On a tow vehicle's electrical plate, a row of 24 V battery switchgear has bare studs that a dropped spanner could bridge. Cover them so that the fuse and joints can still be seen.

Datum: middle of the row, on the plate's face; x along, y up, z out. The units fill x ±192, y ±35; stud tips reach z 69. An isolator knob, 38 across, at x 27 must stay in reach; its round part ends at z 78. Neighbours leave free x -217 to 226 and y -47 to 58.

Cables are connected first. Three 9 mm leads go down at x -181, -5 and 179, at z 55. Two 5 mm coil leads go up at x -151 and -63, at z 18. The plate can be tapped wherever it is free.

It must not feed a fire. Thirty a year.

Clear polycarbonate of grade V0 shows the joints, takes a falling tool and puts itself out. At 30 a year I rout it from 2 mm sheet, as a laser would char the edges, and bend it hot over a form, with no mould.

It is a box open toward the plate, 396 x 80 and 75 high. Inside, that leaves 4 mm over the stud tips and about 4 beyond the units at each end. The knob comes through a 41 mm hole, its round part 3 mm proud, so the isolator works with the cover on.

All five cable notches are open toward the plate, which lets the cover go on over finished wiring. Those for the power leads are 11 wide and 61 deep, and those for the coils 9 by 26, so each is only 2 to 4 mm wider than its cable.

Each end has an 18 mm foot with two holes for M4 screws. The feet end at x ±216, just inside the neighbour on the left.

CAD program (CadQuery, mm):

```python
"""Switchgear cover."""

import math
import cadquery as cq

CLEAR = {3: 3.4, 4: 4.5, 5: 5.5, 6: 6.6, 8: 9, 10: 11, 12: 13.5}  # ISO 273 medium
BEND_RADIUS = {1.5: 1.5, 2: 2.5, 3: 4, 4: 5, 6: 8}  # inside, by thickness
SEAM_GAP = 0.4  # between walls that meet at a corner without a bend

STUD_H = 55
STUD_L = 14
STUD_X = dict(contactor=14, isolator=32, fuse=30, minus=14)
CONTACTORS_AT, ISOLATOR_AT, FUSE_AT = (-82, -170), 24, 146  # x along the row
KNOB_D = 38
COIL_SOCKET = 16  # x in a contactor's upper side
SHROUD_T, SHROUD_H, SHROUD_FOOT, SHROUD_SCREW = 2, STUD_H + STUD_L + 6, 18, 11  # screw: from the end wall
ROW_COVER, ROW_COVER_AT = (396, 80), -3
ROW_LEADS = [(FUSE_AT, STUD_X["fuse"]), (ISOLATOR_AT, -STUD_X["isolator"]), (CONTACTORS_AT[1], -STUD_X["contactor"])]  # the studs from which a lead hangs down
LEAD_NOTCH = (11, STUD_H + 6)
COIL_NOTCH = (9, 26)

INSIDE = BEND_RADIUS[SHROUD_T]
OUTSIDE = INSIDE + SHROUD_T


def bend(plane, center, quadrant, length):
    """A quarter ring of sheet about center, on the side given by the signs in quadrant."""
    (u, v), (su, sv), c = center, quadrant, math.sqrt(0.5)
    return (
        cq.Workplane(plane)
        .moveTo(u + su * INSIDE, v)
        .lineTo(u + su * OUTSIDE, v)
        .threePointArc((u + su * OUTSIDE * c, v + sv * OUTSIDE * c), (u, v + sv * OUTSIDE))
        .lineTo(u, v + sv * INSIDE)
        .threePointArc((u + su * INSIDE * c, v + sv * INSIDE * c), (u + su * INSIDE, v))
        .close()
        .extrude(length / 2, both=True)
    )


def shroud(size):
    """A box that is open toward the plate, with a foot at each end."""
    length, width = size
    t, seam = SHROUD_T, SHROUD_T + SEAM_GAP / 2
    top = (length - 2 * OUTSIDE, width - 2 * OUTSIDE)
    shoulder = SHROUD_H - OUTSIDE  # where the walls run into the upper bends
    end_width = width - 2 * seam

    # the upper bends stop t / 2 short of the corners of the top
    side = (
        cq.Workplane(origin=(0, width / 2 - t / 2, t))
        .box(length - 2 * seam, t, shoulder - t, centered=(True, True, False))
        .union(bend("YZ", (top[1] / 2, shoulder), (1, 1), top[0] - t))
    )
    end = (
        cq.Workplane(origin=(length / 2 - t / 2, 0, t + INSIDE))
        .box(t, end_width, shoulder - t - INSIDE, centered=(True, True, False))
        .union(bend("XZ", (top[0] / 2, shoulder), (1, 1), top[1] - t))
        .union(bend("XZ", (length / 2 + INSIDE, t + INSIDE), (-1, -1), end_width))
        .union(
            cq.Workplane(origin=(length / 2 + INSIDE, 0, 0))
            .box(SHROUD_FOOT - INSIDE, width, t, centered=(False, True, False))
        )
    )
    screws = (
        cq.Workplane("XY")
        .rarray(length + 2 * SHROUD_SCREW, width / 2, 2, 2)
        .circle(CLEAR[4] / 2)
        .extrude(t + 1, both=True)
    )
    return (
        cq.Workplane(origin=(0, 0, SHROUD_H - t))
        .box(*top, t, centered=(True, True, False))
        .union(side)
        .union(side.mirror("XZ"))
        .union(end)
        .union(end.mirror("YZ"))
        .cut(screws)
    )


def notch(size, side, xs, cut):
    """In the long wall on that side of a shroud."""
    return (
        cq.Workplane(origin=(0, side * size[1] / 2, 0))
        .pushPoints([(x, 0) for x in xs])
        .box(cut[0], 20, 2 * cut[1])
        .edges("|Y")
        .fillet(4)
    )


knob = (
    cq.Workplane(origin=(ISOLATOR_AT - ROW_COVER_AT, 0, SHROUD_H))
    .circle((KNOB_D + 3) / 2)
    .extrude(10, both=True)
)
cover = (
    shroud(ROW_COVER)
    .cut(knob)
    .cut(notch(ROW_COVER, -1, [at - ROW_COVER_AT + x for at, x in ROW_LEADS], LEAD_NOTCH))
    .cut(notch(ROW_COVER, 1, [at - ROW_COVER_AT + COIL_SOCKET for at in CONTACTORS_AT], COIL_NOTCH))
)

result = cover
```
